A robot's wrist swings in a fork. A reducer carries it on one side; your part carries it on the other and lets two motor leads through the middle.

Datum: the outer face of the fork's cheek, on the swing axis. The cheek is 6 mm thick with a 40 mm bore and four M3 threads on a 48 mm circle, at 45°. The wrist's face is 7 inward of the datum. In it sits a ball bearing 25 × 37 × 7, its outer side flush with that face. The bearing's inner ring is to be a press fit on your part, done at the bench; the assembly then goes in from outside. A plastic liner, 18 in outside diameter, is pressed into your part to protect the leads.

Allow 500 N across the axis in quick moves. Dry, under a cover. 120 a year.

Cheek and bearing must share one axis, so I turn the part, with spigot and journal true to each other. From outside inward there is a flange 56 in diameter and 3 thick with four 3.4 mm holes, a 39.96 spigot for the cheek's bore, a 28.4 neck, and the journal.

The neck ends 7 mm from the datum, where its shoulder meets the bearing's inner ring. The journal is 25.01 for a light press fit and 7 long, including its lead-in.

The liner asks for an 18 mm bore, which leaves a 3.5 mm wall under the bearing. That is ample: 500 N acts 3.5 mm from the shoulder, and 500 × 3.5 / 1,120 = 1.6 MPa.

So steel isn't needed, and 6061-T6 keeps weight off the end of the arm. The bore is flared by 1 mm at the flange, where the liner's end lies.

The part in CadQuery (millimetres):

```python
"""Wrist stub."""

import cadquery as cq

CLEAR = {3: 3.4, 4: 4.5, 5: 5.5, 6: 6.6, 8: 9, 10: 11, 12: 13.5, 16: 18}
LEAD_IN = 0.5
FOREARM_WEB = 36
WRIST_HALF = 29

BEARING = (25, 37, 7)  # 6805, sealed
JOURNAL = BEARING[0] + 0.01
STUB_SPIGOT, STUB_T = 40, 3
STUB_REACH = FOREARM_WEB - WRIST_HALF
STUB_PROFILE = [
    (9, STUB_T - 1),
    (10, STUB_T),
    (28, STUB_T),
    (28, 0),
    (STUB_SPIGOT / 2 - 0.02, 0),
    (STUB_SPIGOT / 2 - 0.02, -5),
    (STUB_SPIGOT / 2 - LEAD_IN, -5.5),
    (14.2, -5.5),
    (14.2, -STUB_REACH),
    (JOURNAL / 2, -STUB_REACH),
    (JOURNAL / 2, -STUB_REACH - 6.5),
    (BEARING[0] / 2 - LEAD_IN, -STUB_REACH - 7),
    (9, -STUB_REACH - 7),
]

stub = (
    cq.Workplane("XZ")
    .polyline(STUB_PROFILE)
    .close()
    .revolve(360, (0, 0, 0), (0, 1, 0))
    .faces(">Z")
    .workplane(origin=(0, 0, STUB_T))
    .polarArray(48 / 2, 45, 360, 4)
    .hole(CLEAR[3])
)

result = stub
```
